The left eye of a robot-shaped speaker has to glow as a happy, arched shape on a dark visor, lit by blue LEDs on a board deep inside the head. From the head's centre, the visor's skin is an ellipsoid with radii of 55 mm across, 50 forward and 53 up; a black plate with its rear face 31.5 ahead holds the eye from the front, and the board's face, 27 ahead, holds it from behind. Behind the plate there is room from 10 to 31.7 to the left and from 4.7 below to 8.7 above the centre; openings in the plate, the visor and the head's wall behind the visor will follow the eye's outline, the gap is sealed from inside, a finger may push on the eye, and 100,000 are needed a year.

The light starts about 19 behind the skin, so the eye is a light pipe rather than a thin window. Polycarbonate is clear enough, tough under a finger, and can be tinted blue and moulded in one piece.

The outline is a chevron 18 wide and 10 high with a stroke of 3.6. The pipe keeps this outline from skin to plate and widens slightly toward the back, so it leaves the mould and slides in from behind. It stands 0.6 proud of the visor, with its edge rounded by the same amount.

A flange 1.0 wider all round and 1.0 thick rests behind the plate, so the eye can't fall out forward. Two feet, 3.5 long, reach from the flange to the board. They carry a finger's push and leave space for the LEDs. Both feet stand at the lower ends of the chevron, so most of its rear face stays open to the light. No screw or clip is needed.

The model, in FreeCAD:

```python
"""Eye left."""

import math
import FreeCAD as App
import Part
from FreeCAD import Vector

LEFT = 1
DRAFT = 1.0
RIB_DRAFT = 0.6  # on the light pipe
HEAD_WIDE = 55.0
HEAD_DEEP = 50.0
HEAD_HIGH = 53.0
EYE_X, EYE_Z, EYE_SPREAD, EYE_DROP, EYE_STROKE, EYE_PROUD = 21.0, 5.3, 7.2, 6.4, 3.6, 0.6
MASK_Y = -33.0
MASK_DEEP = 6.0
MASK_PLATE = 1.5
EYE_FLANGE = 1.0


def post(at, y0, y1, d, draft=RIB_DRAFT):
    """A round post or core pin along y: d across at its tip y0, growing toward its root y1."""
    grown = d / 2 + abs(y1 - y0) * math.tan(math.radians(draft))
    return Part.makeCone(d / 2, grown, abs(y1 - y0), Vector(at[0], y0, at[1]), Vector(0, y1 - y0, 0))


def drafted(outline, y0, y1, grow=0.0, draft=RIB_DRAFT):
    """outline(grow) at y0, widening by the draft toward y1."""
    more = abs(y1 - y0) * math.tan(math.radians(draft))
    return Part.makeLoft([outline(grow, y0), outline(grow + more, y1)], True, True)


def ellipsoid(x, y, z):
    """A ball stretched to three radii, its poles and seam turned out of sight."""
    ball = Part.makeSphere(1).rotated(Vector(0, 0, 0), Vector(0, 1, 0), 90)
    stretch = App.Matrix()
    stretch.scale(x, y, z)
    return ball.transformGeometry(stretch)


def skull(inset=0.0):
    return ellipsoid(HEAD_WIDE - inset, HEAD_DEEP - inset, HEAD_HIGH - inset)


def chevron(side, x=EYE_X):
    """The outline of an eye."""
    def outline(grow, y):
        def at(dx, z):
            return Vector(side * x + dx, y, z)

        r = EYE_STROKE / 2 + grow
        inner = 1.6 - grow  # fillet between the arms
        length = math.hypot(EYE_SPREAD, EYE_DROP)
        c, s = EYE_SPREAD / length, EYE_DROP / length
        low = EYE_Z - EYE_DROP
        crook = EYE_Z - (r + inner) / c  # centre of that fillet

        top_left, top_right = [at(way * r * s, EYE_Z + r * c) for way in (-1, 1)]
        outer_left, outer_right = [at(way * (EYE_SPREAD + r * s), low + r * c) for way in (-1, 1)]
        end_left, end_right = [at(way * (EYE_SPREAD + r * c), low - r * s) for way in (-1, 1)]
        under_left, under_right = [at(way * (EYE_SPREAD - r * s), low - r * c) for way in (-1, 1)]
        crook_left, crook_right = [at(way * inner * s, crook + inner * c) for way in (-1, 1)]
        curves = [
            Part.Arc(top_left, at(0, EYE_Z + r), top_right),
            Part.LineSegment(top_right, outer_right),
            Part.Arc(outer_right, end_right, under_right),
            Part.LineSegment(under_right, crook_right),
            Part.Arc(crook_right, at(0, crook + inner), crook_left),
            Part.LineSegment(crook_left, under_left),
            Part.Arc(under_left, end_left, outer_left),
            Part.LineSegment(outer_left, top_left),
        ]
        return Part.Wire([curve.toShape() for curve in curves])
    return outline


def eye_pipe(side, grow):
    """An eye's light pipe, from before the visor back to its flange."""
    return drafted(chevron(side), -HEAD_DEEP - 1, MASK_Y + MASK_PLATE, grow - 0.05)


def make_eye_left():
    back = MASK_Y + MASK_PLATE
    pipe = eye_pipe(LEFT, 0).common(skull(-EYE_PROUD))
    front = min(pipe.Faces, key=lambda f: f.CenterOfMass.y)
    pipe = pipe.makeFillet(EYE_PROUD, front.Edges)
    flange = Part.Face(chevron(LEFT)(EYE_FLANGE, back)).extrude(Vector(0, EYE_FLANGE, 0))
    part = pipe.fuse(flange)
    for way in (-1, 1):  # feet, on which the board presses
        part = part.fuse(post((EYE_X + way * (EYE_SPREAD + 1), EYE_Z - EYE_DROP - 1), MASK_Y + MASK_DEEP, back + EYE_FLANGE, 1.8, DRAFT))
    return part.removeSplitter()


result = make_eye_left()
Part.show(result)
```
